- Sits between two ball bearings in the hub of a levelling lever on a robot arm, and carries the clamping force from one inner ring to the other.
- Bearings: 25 x 47 x 12 mm. Their inner rings are 32 mm across at the shoulder.
- They slide onto a 25 mm journal and are clamped over a total of 40 mm.
- In the hub, a land 15.5 mm long and 42 mm in bore separates the two outer rings.
- An M10 screw in the end of the journal clamps the stack with up to 40 kN.
- Sealed bearings, dry surroundings; the inner rings don't turn.
- 400 each year.

Two 12 mm bearings in a 40 mm stack leave 16 mm for the spacer. That is 0.5 mm more than the land between the outer rings, so the screw clamps the inner rings solid and doesn't squeeze the balls against the land.

The outside is 32 mm, the same as the ring's shoulder, so the spacer backs the ring without touching the bearing's seal. The bore is 25.2 mm, which slides over the journal without locating on it.

With 0.5 mm chamfers, each end bears on about 215 mm². Under 40 kN that is 186 MPa, too close to the 235 MPa yield of mild steel. I turn it from tempered 42CrMo4 bar and tumble it, since a burr on an end face would tilt a bearing.

The part in build123d (millimetres):

```python
"""Bell spacer."""

import math
from collections import namedtuple
from build123d import *

HERE = Location()
Round = namedtuple("Round", "x y r")  # a boss that an outline runs round
Turned = namedtuple("Turned", "outside inside rounds mouth", defaults=[(), (0, 0), 0])  # (diameter, length) steps down from z = 0; radii on the first step and the bore
Ring = namedtuple("Ring", "bore d width")
PITCH = {3: 0.5, 4: 0.7, 5: 0.8, 6: 1, 8: 1.25, 10: 1.5, 12: 1.75}
TAP_DRILL = {3: 2.5, 4: 3.3, 5: 4.2, 6: 5, 8: 6.8, 10: 8.5, 12: 10.2}
CLEARANCE = {3: 3.4, 4: 4.5, 5: 5.5, 6: 6.6, 8: 9, 10: 11, 12: 13.5}
COUNTERBORE = {3: 6, 4: 8, 5: 10, 6: 11, 8: 15, 10: 18, 12: 20}
LEAD = 0.5
LARGEST_DRILLED = 20
B6005 = Ring(25, 47, 12)
BELL_JOURNAL = 40


def spacer_shape(bearing, journal, d):
    length = journal - 2 * bearing.width
    return Turned(((d, length),), ((bearing.bore + 0.2, length),))


BELL_SPACER = spacer_shape(B6005, BELL_JOURNAL, 32)


def tangent(a, b):
    """The straight from circle a to circle b; a positive radius lies to its left."""
    heading = math.atan2(b.y - a.y, b.x - a.x) - math.asin((b.r - a.r) / math.dist(a[:2], b[:2]))
    out = Vector(math.sin(heading), -math.cos(heading))
    return Vector(a.x, a.y) + out * a.r, Vector(b.x, b.y) + out * b.r, out


def turns(corners, inset=0):
    """Start, end, heading and radius of each arc of an outline."""
    marks = [c if isinstance(c, Round) else Round(c[0], c[1], 0) for c in corners]
    sides = [tangent(a, b) for a, b in zip(marks, marks[1:] + marks[:1])]
    arcs = []
    for corner, (_, _, before), (_, _, after) in zip(corners, sides[-1:] + sides, sides):
        centre, radius = Vector(*corner[:2]), corner[2] if len(corner) > 2 else inset
        if not isinstance(corner, Round):
            radius = math.copysign(radius, before.cross(after).Z) if len(corner) > 2 else inset
            centre -= (before + after) * (radius / (1 + before.dot(after)))
        arcs.append((centre + before * (radius - inset), centre + after * (radius - inset), Vector(-before.Y, before.X), radius - inset))
    return arcs


def outline(corners, inset=0):
    """A sketch round bosses and through corners (x, y, radius), anticlockwise."""
    arcs = turns(corners, inset)
    with BuildSketch(mode=Mode.PRIVATE) as sketch:
        with BuildLine():
            for (start, end, heading, _), (onward, *_) in zip(arcs, arcs[1:] + arcs[:1]):
                if (end - start).length > 1e-6:
                    TangentArc(start, end, tangent=heading)
                Line(end, onward)
        make_face()
    return sketch.sketch


def spun(points, place=HERE, mode=Mode.ADD):
    """A section (radius, z, corner radius) revolved about the place's z."""
    add(place * revolve(Plane.XZ * outline(points), Axis.Z, mode=Mode.PRIVATE), mode=mode)


def wall(steps, inside=False, rounds=(0, 0)):
    """The (radius, z) points down one wall of a turned piece, with a lead-in on every outer corner; rounds are radii at the first step's top and foot."""
    points, z, way = [], 0, -1 if inside else 1
    for k, (d, length) in enumerate(steps):
        rise = [way * (d - steps[n][0]) / 2 if 0 <= n < len(steps) else math.inf for n in (k - 1, k + 1)]
        top, foot = (LEAD if step > 1.5 * LEAD and not (inside and d <= LARGEST_DRILLED) else 0 for step in rise)
        points += [(d / 2, z, rounds[0])] if rounds[0] else [(d / 2 - way * top, z), (d / 2, z - top)]
        z -= length
        points += [(d / 2, z, rounds[1])] if rounds[1] else [(d / 2, z + foot), (d / 2 - way * foot, z)]
        rounds = (0, 0)
    return list(dict.fromkeys(points))


def height(shape, steps=None):
    """The length of a turned piece, or of its first steps."""
    return sum(length for _, length in shape.outside[:steps])


def turn(shape):
    spun((wall(shape.inside, True, (shape.mouth,) * 2) or [(0, 0), (0, -height(shape))]) + wall(shape.outside, rounds=shape.rounds)[::-1])


def drill(place, spots, d, depth):
    with Locations(*(place * Pos(*spot) for spot in spots)):
        Cylinder(d / 2, depth, align=(Align.CENTER, Align.CENTER, Align.MAX), mode=Mode.SUBTRACT)


def thread_pitch(screws):
    return screws.fine or PITCH[screws.m]


def tap_drill(screws):
    return screws.m - screws.fine if screws.fine else TAP_DRILL[screws.m]


def thread_depth(screws):
    return math.ceil(screws.length + screws.sink - screws.washer.width - screws.stack + 2 * thread_pitch(screws))


def tap(place, screws, through=0):
    """Tapped holes in the face at the place: blind, or through a wall of that thickness."""
    drill(place, screws.spots, screws.m, through or thread_depth(screws))
    if not through:
        drill(place, screws.spots, tap_drill(screws), thread_depth(screws) + 2 * thread_pitch(screws))


def counterbore(screws):
    return max(COUNTERBORE[screws.m], screws.washer.d + 1)


def clear(place, screws, through=0):
    """Clearance holes, counterbored where the heads are sunk."""
    drill(place, screws.spots, CLEARANCE[screws.m], through or screws.stack)
    if screws.sink:
        drill(place, screws.spots, counterbore(screws), screws.sink)


shape = BELL_SPACER
cleared = ()
tapped = ()

with BuildPart() as piece:
    turn(shape)
    for place, screws in cleared:
        clear(place, screws)
    for place, screws in tapped:
        tap(place, screws)

result = piece.part
```
